Background: a 24 V brushed motor has a 30 mm commutator with two brushes facing each other. Each needs a guide on an insulating plate. Measure r outward from the commutator's axis and height from the plate's face.

- Brush: 9 x 12 mm in section, 14 mm long when new, wearing by 6 mm. It must slide freely.
- A 3 mm copper pigtail leaves the brush's top at r 26.5 when new and follows the wear.
- A coil spring, 7 mm across and 10 mm long with a new brush, pushes it inward with about 5 N.
- The plate has two 3.1 mm holes at r 24, 10.5 mm to each side.
- The pigtail and a supply lead, 4.2 mm over its insulation with a 6 mm² copper core, are connected here: 44 A running, 53 A at most.
- Stay within r 42 and 25 mm of height.
- 40,000 a year.

The guide also joins pigtail to lead, so it should conduct, take solder and bend well. That points to brass, C260, stamped from 0.8 mm strip in a progressive die at 40,000 a year.

A hat section forms a channel 9.3 x 12.3 mm, which leaves 0.15 mm at each flat side of the brush. It starts at r 17, 2 mm off the commutator, so the brush is guided close to where it is dragged sideways. Feet on both sides carry the rivet holes.

The two bends under the roof are tight, with an inner radius of 0.2 mm. At 0.8 mm, as in the other bends, they would overlap the upper corners of a square-edged brush by 0.12 mm, and it couldn't slide. At 0.2 mm they clear the corners by 0.13 mm with the brush in the middle of its play, so the brush needs no chamfer. The strip is quarter-hard, and these bends are laid across its rolling direction, so that they don't crack.

At the outer end a tab folds down across the channel at r 39. That leaves the spring its 10 mm behind a new brush. A 3.4 mm wide slot in the roof lets the pigtail travel inward by 6 mm.

Two lugs stand up from the feet, one for the pigtail and one for the lead, each with a 3.4 mm hole for soldering. Below the hole they are 7 mm wide, so 44 A through 5.6 mm² is about 8 A/mm².

The part in OpenSCAD (millimetres):

```openscad
/* Brush holder. A brass hat section on z = 0, with a tab that the spring bears on, a slot in which the brush's pigtail follows the wear, and two solder lugs for the pigtail and for the lead. */

$fn = 96;
eps = 0.01;

BRUSH = [14, 9, 12];
HOLDER_FROM = 17;
HOLDER_TO = 37;
HOLDER_T = 0.8;
HOLDER_FOOT = 15;
HOLDER_PLAY = 0.15;
HOLDER_RIVET = [24, 10.5];
HOLDER_BEND = 0.2;  // inner radius under the roof: the brush's square edges clear it
PIGTAIL_D = 3;
PIGTAIL_AT = 26.5;
BRUSH_WEAR = 6;
HOLDER_LUG = [26, 33, 17.6, 10];  // solder lugs: from, to, half width over both, height
LUG_HOLE = [3.4, 6.5];  // their hole and its height
SIDES = [1, -1];

HOLDER_HALF = BRUSH[1] / 2 + HOLDER_PLAY;
HOLDER_HIGH = BRUSH[2] + 2 * HOLDER_PLAY;

t = HOLDER_T;
w = HOLDER_HALF;
h = HOLDER_HIGH;
x0 = HOLDER_LUG[0];
x1 = HOLDER_LUG[1];
reach = HOLDER_LUG[2];
high = HOLDER_LUG[3];

function arc(centre, r, from, to, steps = $fn / 4) =
    [for (i = [0:steps]) let (a = from + (to - from) * i / steps) centre + r * [cos(a), sin(a)]];

// An outline in y and z, extruded along x.
module along(from, to) {
    translate([from, 0, 0]) rotate([90, 0, 90]) linear_extrude(to - from) children();
}

module hat() {
    roof_bend = [w - HOLDER_BEND, h - HOLDER_BEND];
    foot_bend = [w + 2 * t, 2 * t];
    half = concat(
        arc(roof_bend, HOLDER_BEND, 90, 0),
        arc(foot_bend, 2 * t, 180, 270),
        [[HOLDER_FOOT, 0], [HOLDER_FOOT, t]],
        arc(foot_bend, t, 270, 180),
        arc(roof_bend, HOLDER_BEND + t, 0, 90)
    );
    polygon(concat(half, [for (i = [len(half) - 1:-1:0]) [-half[i][0], half[i][1]]]));
}

module tab() {
    bend = [HOLDER_TO + 2 - t, h - t];
    polygon(concat(
        [[HOLDER_TO - eps, h]],
        arc(bend, t, 90, 0),
        [[HOLDER_TO + 2, 2], [HOLDER_TO + 2 + t, 2]],
        arc(bend, 2 * t, 0, 90),
        [[HOLDER_TO - eps, h + t]]
    ));
}

module solder_lug() {
    bend = [reach - 2 * t, 2 * t];
    polygon(concat(
        [[HOLDER_FOOT - eps, 0]],
        arc(bend, 2 * t, 270, 360),
        [[reach, high], [reach - t, high]],
        arc(bend, t, 360, 270),
        [[HOLDER_FOOT - eps, t]]
    ));
}

module holder() {
    difference() {
        union() {
            along(HOLDER_FROM, HOLDER_TO) hat();
            rotate([90, 0, 0]) linear_extrude(2 * (w - t), center = true) tab();
            along(x0, x1) {
                solder_lug();
                mirror([1, 0]) solder_lug();
            }
        }
        for (side = SIDES) {
            translate([HOLDER_RIVET[0], side * HOLDER_RIVET[1], -eps])
                cylinder(d = 3.1, h = t + 2 * eps);
            translate([(x0 + x1) / 2, side * HOLDER_FOOT, LUG_HOLE[1]])
                rotate([-side * 90, 0, 0])
                    cylinder(d = LUG_HOLE[0], h = reach - HOLDER_FOOT + eps);
        }
        translate([0, 0, h - eps])
            linear_extrude(t + 2 * eps)
                hull()
                    for (x = [PIGTAIL_AT - BRUSH_WEAR, PIGTAIL_AT])
                        translate([x, 0]) circle(d = PIGTAIL_D + 0.4);
    }
}

holder();
```
